- Job: one of two parallel tubes, 170 mm apart, that carry a pair of rotors on the outer half of a drone's folding arm.
- Datum: the joint face; distances run outward. The rotor axis is at 800 mm.
- Joint end: a socket of 50.2 mm bore, with a stop at 3 mm and its mouth at 133 mm. Two 8 mm rods cross the tube's axis at 91 and 119 mm.
- Tip end: a sleeve of 50.4 mm bore begins at 510 mm. A clamp squeezes it from 533 to 563 mm and needs the tube under it.
- A 16 mm cable harness runs inside, past the rods, and leaves through a slot in the sleeve that begins at 625 mm. The tube must not cover it.
- Load at full thrust: 430 N across the tube, with 4 kN along it at the joint.
- Outdoors; light weight matters. 640 a year.

Its neighbours set the 50 mm outside, so the questions are wall, length and material. With a 1 mm wall the section is 154 mm². The 4 kN gives 26 MPa. The 430 N bends the tube by about 86 N m over half the free span, which adds 47 MPa. Some 75 MPa is easy for drawn 7075-T6 and leaves room for fatigue.

Carbon is the other candidate. With the 2 mm wall that I'd want round the cross holes, it weighs about the same, and it bears rods less well.

The tube is 565 mm long. From the stop at 3 mm it reaches 568 mm, which is 5 mm past the clamp and 57 mm short of the cable slot. That gives 58 mm of bond in the sleeve.

Two 8.2 mm holes, 88 and 116 mm from the end, pass both walls with room for glue. Beside a rod 20 mm stays free for the harness. The tube is sawn to length, drilled in a jig and anodised.

The part in build123d (millimetres):

```python
"""Outer tube. z runs outward from its joint end, which sits 3 mm out from the joint face; the rods cross along x."""

from functools import cache
from build123d import *

BOND = 0.2  # play across a bonded tube seat
TUBE_D = 50
TUBE_WALL = 1
OUTER_TUBE_L = 565
JOINT_HEAD_T = 3
COLLAR_X = 105
TIE_X = 14
TIE_D = 8
TIE_SEAT = TIE_D + BOND
X = Vector(1, 0, 0)
UPRIGHT = (Align.CENTER, Align.CENTER, Align.MIN)


def drill(points, way, d, depth):
    with Locations(*[Plane(Vector(p), z_dir=way) for p in points]):
        Cylinder(d / 2, depth, align=UPRIGHT, mode=Mode.SUBTRACT)


def tube(d, wall, length, cross_holes=()):
    with BuildPart() as piece:
        with BuildSketch():
            Circle(d / 2)
            Circle(d / 2 - wall, mode=Mode.SUBTRACT)
        extrude(amount=length)
        for z, hole_d in cross_holes:
            drill([(d / 2, 0, z)], -X, hole_d, d)
    return piece.part


TIE_PLACES = [COLLAR_X - TIE_X, COLLAR_X + TIE_X]
OUTER_TUBE_HOLES = [(x - JOINT_HEAD_T, TIE_SEAT) for x in TIE_PLACES]


@cache
def make_outer_tube():
    return tube(TUBE_D, TUBE_WALL, OUTER_TUBE_L, OUTER_TUBE_HOLES)


result = make_outer_tube()
```
